Two of these sit one behind the other in an M24 × 1 thread that runs 14 mm deep from the back of a steel body: the inner one sets the load of a disc spring pack, the outer one locks it. The inner one presses on a hard washer, 22 mm outside and 16 mm inside, whose rear face lies 9.6 mm in from the body's back; nothing may stand out of the body, and a 10 mm stem on the centre line can dip 0.2 mm behind the washer. The pack pushes with up to 4.9 kN at a rate of 4.5 kN/mm, and a fitter sets it from behind with a hand key; 3,000 are needed a year.

Two plugs have to fit in 9.6 mm, so each is 4.5 mm thick. The 0.6 mm chamfers leave 3.3 mm of thread, about three turns. At 23 mm, the core diameter of the body's thread, the ridges fill about 0.7 of that length, so at 4.9 kN the shear there is only 4,900 / (0.7 × π × 23 × 3.3) = 29 N/mm².

The fine thread gives the adjustment: a quarter turn moves the plug 0.25 mm, or 1.1 kN.

A 12 mm hexagon goes right through. It gives the key the full thickness to hold and leaves room for the stem. Its corners measure 13.9 mm, inside the washer's 16 mm bore, so the washer is backed all round. A 12.2 mm hole, drilled first, leaves the broach only the corners to cut.

The plug is turned and threaded from 42CrMo4 bar, faced in a second chucking, broached and blackened.

The model, in OpenSCAD:

```openscad
// Spring plug. z = 0 is its face toward the washer; the body's back lies toward -z.

$fn = 96;

M24 = 24;
PLUG_T = 4.5;
PLUG_KEY = 12;
PLUG_PILOT_D = 12.2;
PLUG_CHAMFER = 0.6;
eps = 0.01;

module plug_body() {
    hull() {
        translate([0, 0, -PLUG_T])
            cylinder(h = PLUG_T, r = M24 / 2 - PLUG_CHAMFER);
        translate([0, 0, -PLUG_T + PLUG_CHAMFER])
            cylinder(h = PLUG_T - 2 * PLUG_CHAMFER, r = M24 / 2);
    }
}

module key_profile() {
    circle(d = PLUG_PILOT_D);
    circle(r = PLUG_KEY / 2 / cos(30), $fn = 6);  // PLUG_KEY across the flats
}

difference() {
    plug_body();
    translate([0, 0, -PLUG_T - eps])
        linear_extrude(height = PLUG_T + 2 * eps)
            key_profile();
}
```
